The outer link of a cleaning arm is a welded box. This part closes its underside. Datum: the elbow axis; x toward the wrist axis at (1094, 0), y up.

- Two side plates stand 66 mm apart. Their lower edge runs from (30, -65) to a knee at (251, -14), rounded to a 400 mm radius, and on to (1093, -42).
- Bosses of 55 mm diameter cross the box at both axes.
- A hose and leads enter from below, close to the elbow.
- Two 10 mm lugs, 31 mm apart inside and 80 mm long at the foot, are welded underneath, centred 127 mm from the knee toward the elbow. An actuator pushes on them with up to 18 kN.
- Outdoors and wet. One per machine, 100 a year.

The underside bends only once, by about 15 degrees, so one strip can follow it. It is laser cut from 5 mm S355 and rolled at the knee to 400 mm on its outer face, flush with the side plates' edges.

At 66 mm it fits between the plates, and long welds join it to both. The lugs' outer faces then stand 7.5 mm from the side plates, so the actuator's push crosses little unsupported strip on its way to the seams.

The strip starts 45 mm along the edge from the heel, which leaves the opening where hose and leads enter. The lugs set this start: heel and knee are 226.8 mm apart, so the lugs' feet begin 226.8 - 127 - 40 = 59.8 mm from the heel. If the strip started at 60 mm, they would overhang its free end by 0.2 mm, and the weld couldn't run round them there. The start at 45 mm gives the weld a ledge of 14.8 mm, and still leaves 60 mm between strip and elbow boss for hose and leads. It ends 30 mm short of the wrist end of the edge.

CAD program (CadQuery, mm):

```python
"""Stick bottom."""

import math
import cadquery as cq

FLANGE_T = 5
STICK_L = 1094
STICK_W = 76
STICK_SIDE_T = 5
STICK_NOSE_R = 42
STICK_HEEL = (30, -65, 25)
STICK_BOTTOM_KNEE = (251, -14, 400)
STICK_BOTTOM_OPEN = (45, 30)  # left open at heel and wrist; the lugs' feet begin 59.8 from the heel, and are welded all round


def polar(r, angle):
    return r * math.cos(math.radians(angle)), r * math.sin(math.radians(angle))


def heading(a, b):
    return math.degrees(math.atan2(b[1] - a[1], b[0] - a[0]))


def toward(a, b, distance):
    """The point at that distance from a, on the line to b."""
    x, y = polar(distance, heading(a, b))
    return a[0] + x, a[1] + y


def tangent(centre, r, point, turn):
    """Where a line from the point touches the circle, anticlockwise (turn 1) or clockwise (-1) of the point."""
    x, y = polar(r, heading(centre, point) + turn * math.degrees(math.acos(r / math.dist(centre, point[:2]))))
    return centre[0] + x, centre[1] + y


def inner_face(point, angle):
    """The point across the sheet, to the left of a line with that heading."""
    x, y = polar(FLANGE_T, angle + 90)
    return point[0] + x, point[1] + y


STICK_BOTTOM = [STICK_HEEL, STICK_BOTTOM_KNEE, tangent((STICK_L, 0), STICK_NOSE_R, STICK_BOTTOM_KNEE, 1)]


def flange_section(edge, left_open):
    """The rolled strip that closes a box along one edge of its side plates."""
    start, knee, end = edge
    before, after = heading(start, knee), heading(knee, end)
    setback = knee[2] * math.tan(math.radians(abs(after - before)) / 2)

    heel_end = toward(start, knee, left_open[0])
    bend_start = toward(knee, start, setback)
    bend_end = toward(knee, end, setback)
    wrist_end = toward(end, knee, left_open[1])

    return (
        cq.Workplane("XY")
        .moveTo(*heel_end)
        .lineTo(*bend_start)
        .tangentArcPoint(bend_end, relative=False)
        .lineTo(*wrist_end)
        .lineTo(*inner_face(wrist_end, after))
        .lineTo(*inner_face(bend_end, after))
        .tangentArcPoint(inner_face(bend_start, before), relative=False)
        .lineTo(*inner_face(heel_end, before))
        .close()
    )


result = flange_section(STICK_BOTTOM, STICK_BOTTOM_OPEN).extrude(STICK_W / 2 - STICK_SIDE_T, both=True)
```
